This is the hollow shaft of a robot joint's motor. It drives the reducer, at up to 4,160 rpm and 6 Nm. A Ø26 tube full of cables stands inside it and turns slowly.

Positions are in mm along the axis from the housing's rear face, minus toward the reducer:
- Reducer's cam: 40 mm bore, face at −82, six M3 × 10 screws on a 34 mm circle through a 4 mm web. It pushes along the axis either way; the front bearing must take that.
- Rubber lip seal for a 40 mm shaft: −58 to −52.
- Front bearing 40 × 52 × 7: −50 to −43.
- Rotor, 41 mm bore, bonded: −37 to −7.
- Rear bearing 35 × 47 × 7: −2 to 5, spring-loaded.
- Brake hub: 9.5 to 31.5, 34.5 mm bore with two flats 32.34 apart, 4 Nm.
- Code ring, 32 mm bore: 33.9 to 37.9.

Everything beyond the front bearing goes on from its own end. Make 1,000 a year.

Stress doesn't size this shaft. Behind the rear bearing the wall is about 2 mm at its thinnest, and 4 Nm of braking makes only a few MPa there. The bore and the bought parts set the diameters.

The bore is 28 mm, 1 mm clear of the cable tube all round. From a Ø43.5 collar the outside steps down toward the rear, so rotor, rear bearing, brake and code ring slide on in turn. The collar separates front bearing and rotor; a snap ring in a Ø39 groove holds the bearing against it, so cam thrust is taken both ways.

At 4,160 rpm the seal's lip sees π × 0.04 × 69 = 8.7 m/s. That asks for a hard, ground track, hence 42CrMo4, turned from tube, hardened and ground at the seats. Cam and seal sit on Ø39.99, just under the bearing's Ø40.01, so the bearing passes freely until its own seat.

Two milled flats, 32.3 mm apart, drive the brake hub. Six M3 threads in the 6 mm front wall hold the cam.

CAD program (build123d, mm):

```python
"""Large motor shaft."""

import math
from collections import namedtuple
from build123d import *

EDGE = 0.3  # broken edge
SLIP, SPIGOT_SLIP = 0.04, 0.05  # off a pilot's and off a spigot's diameter
CLOSE = 0.01  # play on the diameter of the small seats that centre a wave generator, a bearing or a code ring
BOND, CLOSE_BOND = 0.1, 0.02  # off a bonded seat's diameter, and on a bonded bearing's
TIGHT = 0.01
PITCH = {2: 0.4, 2.5: 0.45, 3: 0.5, 4: 0.7, 5: 0.8, 6: 1, 8: 1}  # M8 x 1 is the thread of the tool ports
SUNK_BY = 0.2
BAND_SEAT = 3  # below the barrel's radius
CORD_STEP = 2
LUG_W = 10
CHEEK_T = 9
CHEEK_TIP = 3
BEARING_W, THIN_BEARING_W = 7, 4  # 68 and 67 series
BEARINGS = {  # bore, outside, width, grams
    6808: (40, 52, BEARING_W, 33), 6807: (35, 47, BEARING_W, 29), 6806: (30, 42, BEARING_W, 24), 6805: (25, 37, BEARING_W, 22), 6804: (20, 32, BEARING_W, 18),
    6705: (25, 32, THIN_BEARING_W, 7), 6704: (20, 27, THIN_BEARING_W, 6), 6701: (12, 18, THIN_BEARING_W, 3)}
PILOT, SHOULDER = 2, 1.75
BRAKE_SEAT, DECK = 8.5, 9.5  # heights on the rear plate
CODE_RING_H, CODE_GAP = 4, 0.6
READ_HEAD = (7, 18, 4)
CARRIER_T = 5
HEAT_PAD = 0.5
FLANGE_WEB = 4
BUSH_T = 2
BARB, BARB_LIP, BARB_PLAY = 0.25, 0.8, 0.05  # the bush catches behind a lip of its seat
SUPPLY_AMPS = 40
Plug = namedtuple("Plug", "name ways pitch width depth socket mated amps")
PLUS, MINUS = (Plug(pole, 1, 0, width, depth, 5, 8, SUPPLY_AMPS) for pole, width, depth in (("Plus", 8, 5.5), ("Minus", 7.5, 6)))
HEAVY_MOTOR, LIGHT_MOTOR = Plug("Heavy motor", 3, 5, 18, 8, 9, 13, 40), Plug("Light motor", 3, 3.5, 13, 6, 6, 9, 12)
PAIR, BUS, SENSOR, SIGNAL = (Plug(use, n, 1.25, 1.25 * n + 3.25, 4.25, 4.05, 7.3, 1) for use, n in (("Pair", 2), ("Bus", 5), ("Sensor", 6), ("Signal", 8)))  # JST GH


class Drive:
    """The electronics under a cap: one size for J1 to J3, one for the wrist"""

    def __init__(d, k):
        d.name = ("Arm", "Wrist")[k]
        d.amps = (36, 10)[k]  # r.m.s. in a phase at the gear's peak torque
        d.chain_amps = (SUPPLY_AMPS, 32)[k]  # peak through the first board of its size, for itself and all beyond it
        d.r, d.hole_r, d.screw_r = ((46, 9, 41), (35, 7, 31))[k]
        d.foot_r, d.room_r, d.window = ((45, 37.5, 32), (34.6, 27.5, 26))[k]  # of the carrier
        d.notch_w, d.notch_y = ((26, 38), (24, 28))[k]
        d.output_ring_r, d.motor_ring_r = ((23, 33), (16, 24.5))[k]
        d.output_track, d.motor_track = ((20, 29), (13.5, 21))[k]
        d.power_d, d.phase_d = ((3.4, 2.6), (2.6, 1.5))[k]  # PTFE over 4 and 2.5 mm2, and over 2.5 and 0.75 mm2
        d.clip_y = (-16, -13)[k]
        d.motor_plug = (HEAVY_MOTOR, LIGHT_MOTOR)[k]
        row, tube, neck = d.notch_y - 6, (-24, -21)[k], (18, 13)[k]
        d.sockets = {  # plug, x, y, turn
            "tube plus": (PLUS, tube, 8.5, 90),
            "tube minus": (MINUS, tube, 0, 90),
            "tube bus": (BUS, tube, -9.5, 90),
            "neck plus": (PLUS, neck, 2, 90),
            "neck minus": (MINUS, neck, -6.5, 90),
            "neck bus": (BUS, neck - 4, -14, 0),
            "motor": (d.motor_plug, 0, (28, 21)[k], 0),
            "thermistor": (PAIR, *((29, 18), (20, 14.5))[k], 0),
            "output encoders": (SENSOR, -10, -row, 0),
            "brake": (PAIR, 0, -row, 0),
            "motor encoder": (SENSOR, 10, -row, 0),
        }


ARM_DRIVE, WRIST_DRIVE = Drive(0), Drive(1)


class Size:
    """One size of joint module: large (J1, J2), elbow (J3) or wrist (J4 to J6)."""

    def __init__(s, k):
        s.name = ("Large", "Elbow", "Wrist")[k]
        s.r = (75, 60, 46)[k]
        s.barrel = (104, 100, 80)[k]
        s.neck = (94, 75, 61)[k]
        s.band = (13, 12, 10)[k]
        s.strip_h, s.strip_end = ((7, 11), (6, 7), (4.5, 3))[k]
        s.cap_edge = (9.5, 8.5, 8)[k]
        s.cap_screw_x = (77.5, 59.5, 46.5)[k]
        s.speed = (155, 230, 270)[k]

        s.spigot_d = (134, 104, 78)[k]
        s.floor_d, s.floor_t = ((110, 9), (84, 8), (60, 7))[k]
        s.link_m, s.link_length, s.link_count = ((4, 12, 32), (4, 12, 16), (3, 10, 16))[k]
        s.screw_ring = (5.7, 5.5, 4.5)[k]  # over a socket's floor
        s.dowel_d, s.dowel_r = ((4, 61), (4, 46.5), (3, 34))[k]

        s.gear, s.ratio = ((32, 160), (25, 100), (17, 100))[k]  # hat-type strain-wave unit
        s.rated, s.peak = ((281, 484), (140, 204), (51, 70))[k]
        s.gear_d, s.gear_h, s.brim = ((142, 45, 3), (110, 37.5, 2.5), (80, 29, 2))[k]
        s.spline_d, s.spline_h = ((110, 20), (85, 15), (60, 12))[k]
        s.cam_d, s.race_d = ((80, 116), (62, 90), (43, 64))[k]
        s.outer_circle, s.inner_circle = ((132, 100), (102, 77), (74, 54))[k]
        s.gear_m, s.gear_length, s.gear_sunk = ((5, 35, 5.5), (4, 30, 4.5), (3, 25, 3.5))[k]
        s.cam_m, s.cam_length, s.cam_count, s.cam_circle = ((3, 10, 6, 34), (3, 10, 6, 29), (2.5, 8, 4, 20))[k]
        s.cam_web = (4, 4, 3)[k]
        s.hub_d, s.hub_seal_d, s.hub_seal_w = ((32, 42, 5), (28, 37, 4), (18, 26, 4))[k]
        s.sleeve_bore = (29, 25, 15.6)[k]
        s.output_seal_w, s.shaft_seal_w = ((12, 6), (10, 6), (8, 5))[k]

        s.motor_peak, s.torque_per_amp, s.brake_torque = ((6, 0.12, 4), (3, 0.12, 2.4), (1, 0.1, 0.7))[k]
        s.stator_d, s.stack, s.rotor_d = ((115, 30, 68), (85, 25, 52), (60, 20, 37))[k]  # the front bearing goes in through the stator
        s.motor_floor = (-43, -45, -36)[k]
        s.front_d, s.rear_d, s.ring_d, s.shaft_bore = ((40, 35, 32, 28), (35, 30, 27, 23), (25, 20, 18, 15))[k]
        s.front_bearing, s.rear_bearing, s.tube_bearing = ((6808, 6807, 6705), (6807, 6806, 6704), (6805, 6804, 6701))[k]
        s.clip_groove, s.clip_w, s.clip_t = ((39, 2.3, 1.5), (34, 2.3, 1.5), (24.2, 1.75, 1.2))[k]  # SW snap ring
        s.tube_d, s.tube_bore = ((26, 22), (21, 18), (13, 10))[k]
        s.plate_t = (14, 12, 11)[k]
        s.plate_m, s.plate_length, s.plate_circle = ((5, 20, 130), (4, 16, 100), (3, 16, 77))[k]
        s.lead_r = (48, 36, 25.5)[k]
        s.brake_d, s.brake_h, s.brake_circle, s.brake_length = ((74, 24, 66, 25), (68, 18, 60, 20), (54, 15, 46, 16))[k]
        s.leg, s.leg_screw = ((38, 45), (33, 40), (28, 35))[k]
        s.loop_depth = (42, None, 32)[k]  # of the harness in the well, behind a neck that turns
        s.drive = (ARM_DRIVE, ARM_DRIVE, WRIST_DRIVE)[k]
        s.tube_lead_d = (ARM_DRIVE, WRIST_DRIVE, WRIST_DRIVE)[k].power_d  # the elbow's tube feeds only the wrist
        s.grams = {part: g[k] for part, g in dict(
            flexspline=(260, 125, 50), outer=(800, 400, 160), inner=(620, 300, 110), spline=(610, 290, 100), cam=(420, 190, 70),
            stator=(1250, 600, 250), rotor=(400, 190, 70), brake=(480, 290, 140), disc=(60, 40, 20),
            spring=(1.6, 1.4, 1.1), clip=(3.4, 3, 1.3)).items()}

        s.spline_bore = s.cam_d + 1.6
        s.seat_r, s.collar = s.r - BAND_SEAT, s.neck - s.floor_t
        s.output = -s.barrel - s.band  # face of the output flange
        s.gear_seat = -s.barrel + s.gear_h
        s.shaft_front = -s.barrel + s.spline_h + 2
        s.stack_from, s.front_bearing_at = s.motor_floor + 6, s.motor_floor - BEARING_W
        s.cam_seat_d, s.groove_w = s.front_d - CLOSE, s.clip_t + 0.1
        s.front_seat_d, s.rear_seat_d = BEARINGS[s.front_bearing][1], BEARINGS[s.rear_bearing][1]
        s.rotor_seat_d, s.brake_seat_d, s.flats = s.front_d + 1, s.rear_d - 0.5, s.ring_d + 0.3
        s.tube_seat_d, s.stator_seat_d, s.bearing_seat_d = BEARINGS[s.tube_bearing][0], s.stator_d + BOND, s.front_seat_d + CLOSE_BOND
        s.spigot_r, s.o_ring_d = (s.spigot_d - SPIGOT_SLIP) / 2, s.spigot_d - 2 * CORD_STEP
        s.hub_end = -s.barrel + s.hub_seal_w + 4
        s.bush_at, s.bush_d, s.tube_at = s.output + FLANGE_WEB, s.tube_bore + 2 * BUSH_T, s.output + FLANGE_WEB + 2 * BUSH_T
        s.barb_at, s.barb_groove_d = s.bush_at + BARB_LIP + BARB_PLAY, s.bush_d + 2 * (BARB + BARB_PLAY)
        s.ceiling = DECK + s.leg  # underside of the carrier's plate
        s.ring_top = s.ceiling - READ_HEAD[2] - CODE_GAP
        s.shaft_rear = s.ring_top - CODE_RING_H - 1
        s.board = s.ceiling + CARRIER_T + HEAT_PAD
        s.lug_x, s.lug_top = s.cap_screw_x - LUG_W / 2, s.r - 11
        s.plate_flat, s.drop = s.lug_x - 3, s.lug_x + 4  # the harness drops past the rear plate's flat
        s.cheek_x, s.cheek_y = 0.6 * s.r, s.seat_r - CHEEK_T
        s.cheek_h = math.sqrt(s.seat_r ** 2 - (s.cheek_y + CHEEK_TIP) ** 2)
        s.back_screw = s.plate_t - 4.5
        s.seals = {"output": (s.spline_d, s.gear_d, s.output_seal_w), "shaft": (s.front_d, s.front_seat_d, s.shaft_seal_w), "hub": (s.hub_d, s.hub_seal_d, s.hub_seal_w)}


LARGE, ELBOW, WRIST = SIZES = Size(0), Size(1), Size(2)
DOWN = (Align.CENTER, Align.CENTER, Align.MAX)
FLIP = Rot(180, 0, 0)
Holes = namedtuple("Holes", "name places d depth thread sink bore reamed through", defaults=(None, None, None, False, False))


def tapped(name, places, m, length, through=False):
    """Threaded holes; blind ones are drilled three pitches deeper than the thread."""
    return Holes(name, places, round(m - PITCH[m], 2), length if through else length + 3 * PITCH[m], thread=(m, length), through=through)


def circle(d, count, z, start=0):
    return [Rot(0, 0, start + 360 * k / count) * Pos(d / 2, 0, z) for k in range(count)]


def below(places):
    return [p * FLIP for p in places]


def drill(*sets):
    """Cuts sets of holes into the part that is being built."""
    for h in sets:
        with Locations(*h.places):
            if h.sink:
                with Locations((0, 0, SUNK_BY)):
                    Cone(1, h.sink / 2 + SUNK_BY, h.sink / 2 + SUNK_BY - 1, align=DOWN, mode=Mode.SUBTRACT)
            if not (h.thread and h.through):
                Cylinder(h.d / 2, h.depth, align=DOWN, mode=Mode.SUBTRACT)
            if h.thread:
                Cylinder(h.thread[0] / 2, h.thread[1], align=DOWN, mode=Mode.SUBTRACT)
            if h.bore:
                Cylinder(h.bore[0] / 2, h.bore[1], align=DOWN, mode=Mode.SUBTRACT)


def chamfered(corners):
    """A closed outline from corners (r, z) or (r, z, chamfer)."""
    points = []
    for before, (r, z, *cut), after in zip(corners[-1:] + corners[:-1], corners, corners[1:] + corners[:1]):
        for other in (before, after) if cut else ():
            share = cut[0] / math.dist((r, z), other[:2])
            points.append((r + (other[0] - r) * share, z + (other[1] - z) * share))
        points += [] if cut else [(r, z)]
    return points


def section(corners):
    """Half the section of a round piece."""
    with BuildSketch(Plane.XZ) as half:
        with BuildLine():
            Polyline(*chamfered(corners), close=True)
        make_face()
    return half.sketch


def motor_shaft_outline(s, grinding=0):
    """Seats for cam, seal and front bearing, rotor, rear bearing, brake hub and code ring"""
    front, rotor, rear, brake, code = (d / 2 for d in (s.front_d + TIGHT + grinding, s.rotor_seat_d - BOND / 2, s.rear_d + TIGHT + grinding, s.brake_seat_d - SLIP, s.ring_d - CLOSE + grinding))
    front_shoulder, rear_shoulder = s.front_d / 2 + SHOULDER, s.rear_d / 2 + SHOULDER
    return [(s.shaft_bore / 2, s.shaft_front, EDGE), (front, s.shaft_front, 0.8), (front, s.motor_floor), (front_shoulder, s.motor_floor), (front_shoulder, s.stack_from),
            (rotor, s.stack_from), (rotor, -PILOT - 2, EDGE), (rear_shoulder, -PILOT - 2), (rear_shoulder, -PILOT), (rear, -PILOT), (rear, BRAKE_SEAT - 2), (brake, BRAKE_SEAT - 1),
            (brake, s.shaft_rear - CODE_RING_H), (code, s.shaft_rear - CODE_RING_H), (code, s.shaft_rear, EDGE), (s.shaft_bore / 2, s.shaft_rear, EDGE)]


def motor_shaft_holes(s):
    return [tapped("cam screws", below(circle(s.cam_circle, s.cam_count, s.shaft_front)), s.cam_m, s.cam_length - s.cam_web + 1)]


s = LARGE

with BuildPart() as shaft:
    revolve(section(motor_shaft_outline(s)), Axis.Z)
    with BuildSketch(Plane.XZ):  # slip seat for cam and seal, and the snap ring's groove
        for d, length in ((s.cam_seat_d, s.barrel), (s.clip_groove, s.groove_w)):
            with Locations((d / 2, s.front_bearing_at)):
                Rectangle(2, length, align=(Align.MIN, Align.MAX))
    revolve(axis=Axis.Z, mode=Mode.SUBTRACT)
    drill(*motor_shaft_holes(s))
    with Locations(*circle(s.flats, 2, BRAKE_SEAT + 1)):  # two flats drive the brake's hub
        Box(5, s.rear_d, s.leg, align=(Align.MIN, Align.CENTER, Align.MIN), mode=Mode.SUBTRACT)

result = shaft.part
```
